- Sits between the spring and the pressure discs of a sewing thread tensioner, and passes the spring's load on squarely.
- It slides on a 5 mm post.
- On one side is a sheet-metal disc, bored 5.4 mm. Its flat middle is at least 10.3 mm across, and beyond that it flares toward this part.
- On the other side is a coil spring, 8 mm outside and 6.2 mm inside.
- Load: up to 19 N. It must follow the discs as knots in the thread push them apart.
- Three tensioners in each machine make 1,200 a year.
- Lint and a little oil are present.

A coil spring presses harder on one side than the other, and a thin disc under it would tip and pinch the thread unevenly. A stiff ring between them evens this out.

It is 10 mm across: wider than the spring, yet inside the disc's 10.3 mm flat, so it never bears on the flare. The 5.3 mm bore leaves 0.3 mm of play on the post, enough to slide freely with lint about. At 5 mm long it can tilt by no more than about 0.3 / 5, or 3.4°.

The load is trivial, so I choose what turns fastest: free-cutting steel bar, drilled, chamfered and parted off, then nickel plated against rust. Both ends are alike, so it can't be fitted the wrong way round.

The part in CadQuery (millimetres):

```python
"""Spring cup."""

import cadquery as cq

result = (
    cq.Workplane("XY")
    .circle(10 / 2)
    .extrude(5)
    .faces("<Z or >Z")
    .edges()
    .chamfer(0.4)
    .faces(">Z")
    .workplane()
    .hole(5.3)
)
```
